A gripper tilts on a cross hub at the foot of a hanging tube. Design the piece that joins hub and tube. The tube's lower end is the datum.

- Tube: 57 mm outside, bored to 51 mm for 88 mm from its end; 10.5 mm cross holes through both walls, 25 and 65 mm up
- Hub: S235 cylinder lying level under the tube, with a flat on top, 24 mm wide and 106 mm long, 10 mm below the tube's end
- Plates of the gripper pass 57 mm to each side of the middle, along the hub; the base plate that joins them swings up behind the tube and at full tilt, 90°, stands upright 48 mm from the middle
- Pull: 4 kN downward, when the tilting cylinder pushes at full pressure
- Twist about the tube's axis: 16 N m when parked, and shocks when the turning gripper meets its end stop
- The gripper comes off for service, so the joint with the tube must open
- 60 a year

The piece needs a permanent joint below and one that opens above. A flanged plug gives both. It is turned and drilled from S235 bar, which welds well to the hub, then cross-drilled and tapped. It is zinc-plated together with the hub, only after welding: zinc makes the weld porous and its fume is harmful.

The flange fills the 10 mm between hub and tube. At 92 mm across, it offers a long weld along the hub's flat and stays 11 mm clear of the side plates and, at full tilt, 48 - 46 = 2 mm clear of the base plate, so it must not grow.

The plug is 50.8 mm in diameter and 85 mm long, an easy slide in the bore that stops short of its end. A 2 mm chamfer leads it in.

M10 threads at the two cross holes take four screws, two from each side. The 4 kN pull puts 1 kN on each, or 1,000 / (10 × 3) = 33 MPa where it bears on the tube's 3 mm wall, which leaves room for shocks. A 25 mm bore down the plug saves weight and still leaves 12.9 mm of thread for every screw.

CAD program (FreeCAD, mm):

```python
"""Tilt socket. z = 0 is the flange's underside, on the hub's flat; the tube's lower end is at z = 10. SHAFT_Z0 (the tube's end) and SOCKET_BOLTS_Z are heights from the floor."""

import FreeCAD as App
import Part
from FreeCAD import Vector

X = Vector(1, 0, 0)
Z = Vector(0, 0, 1)
LEAD_IN = 0.5
SHAFT_Z0 = 781
SOCKET_BOLTS_Z = (806, 846)
SOCKET_BORE = 51
SOCKET_D = 92
SOCKET_T = 10
SOCKET_L = 85
SOCKET_PILOT = SOCKET_BORE - 0.2
SOCKET_HOLLOW = 25
SIDES = (-1, 1)


def chamfered(profile):
    """The points (radius, 0, z) of a turned profile, given as corners (diameter, z) or (diameter, z, chamfer)."""
    spots, points = [Vector(p[0] / 2, 0, p[1]) for p in profile], []
    for k, corner in enumerate(profile):
        if len(corner) == 3:
            for step in SIDES:
                way = spots[(k + step) % len(spots)] - spots[k]
                points.append(spots[k] + way * (corner[2] / way.Length))
        else:
            points.append(spots[k])
    return points


def half_section(profile):
    points = chamfered(profile)
    return Part.Face(Part.makePolygon(points + points[:1]))


TILT_SOCKET = [(0, 0), (SOCKET_D, 0, LEAD_IN), (SOCKET_D, SOCKET_T, 1), (SOCKET_PILOT, SOCKET_T), (SOCKET_PILOT, SOCKET_T + SOCKET_L, 2), (SOCKET_HOLLOW, SOCKET_T + SOCKET_L),
               (SOCKET_HOLLOW, SOCKET_T), (0, SOCKET_T)]


def make_tilt_socket():
    socket = half_section(TILT_SOCKET).revolve(Vector(0, 0, 0), Z, 360)
    for z in SOCKET_BOLTS_Z:
        start = Vector(-SOCKET_D / 2, 0, z - SHAFT_Z0 + SOCKET_T)
        socket = socket.cut(Part.makeCylinder(10 / 2, SOCKET_D, start, X))  # tapped
    return socket


result = make_tilt_socket()
Part.show(result)
```
